Each digit of a child's prosthetic hand is closed by a 0.9 mm braided nylon cord, tied to a small sliding pin that a screw draws back to set the digit's timing. The pin runs in a 6.0 mm square pocket, open at the front and 21.4 mm deep, and starts with its rear end 6 mm short of the pocket's floor; a 2.9 × 19 mm tapping screw comes through the 2.6 mm thick wall behind that floor and must hold at both ends of the 6 mm. The cord pulls straight forward with up to 160 N and its hole must keep its centre outside the pocket throughout, and the workshop needs 150 pins a year.

A square pin can't turn with its screw, so I use 5.6 mm in the 6.0 mm pocket. At full take-up 21.4 mm of it is inside. A length of 25 mm, with the eye 2.6 mm from the nose, leaves the eye's centre 1 mm outside.

The eye is 2.0 mm, with a lead-in at both mouths for the cord. Beside it remain (5.6 − 2) × 5.6 = 20 mm², or 8 MPa at 160 N. The 1.6 mm ahead of it shears at 160/(2 × 1.6 × 5.6) = 8.9 MPa.

At the other end a 2.4 mm pilot hole, 17 mm deep, lets the screw form its own thread, so no nut is needed. The screw reaches 16.4 mm past the wall. It therefore reaches 10.4 mm into the pin at the start and doesn't bottom at full take-up.

It is solid PLA, printed lying down, so the cord pulls along the layers and can't part them.

CAD program (build123d, mm):

```python
"""Tensioner pin."""

from build123d import *

LEAD_IN = 0.4
SCREW_PILOT = 2.4
TENSION_PIN = 5.6
TENSION_PIN_L = 25
EYE_D, EYE_AT = 2, 2.6  # the eye stays outside the block over the whole travel
TENSION_PILOT_DEPTH = 17


def rod(d, start, end):
    """A cylinder from one point to another."""
    way = Vector(end) - Vector(start)
    return Solid.make_cylinder(d / 2, way.length, Plane(start, z_dir=way))


def bore(d, start, end):
    """A hole with a lead-in at its start."""
    mouth = Solid.make_cone(d / 2 + LEAD_IN, d / 2, LEAD_IN, Plane(start, z_dir=Vector(end) - Vector(start)))
    return rod(d, start, end).fuse(mouth)


def about(size, middle=0):
    """Both ends of a size that lies about a middle."""
    return middle - size / 2, middle + size / 2


with BuildPart() as pin:
    Box(TENSION_PIN_L, TENSION_PIN, TENSION_PIN, align=(Align.MAX, Align.CENTER, Align.CENTER))
    chamfer(pin.edges(), LEAD_IN)
    eye = EYE_AT - TENSION_PIN_L
    add([bore(EYE_D, (eye, 0, z), (eye, 0, 0)) for z in about(TENSION_PIN)], mode=Mode.SUBTRACT)
    add(bore(SCREW_PILOT, (0, 0, 0), (-TENSION_PILOT_DEPTH, 0, 0)), mode=Mode.SUBTRACT)

result = pin.part
```
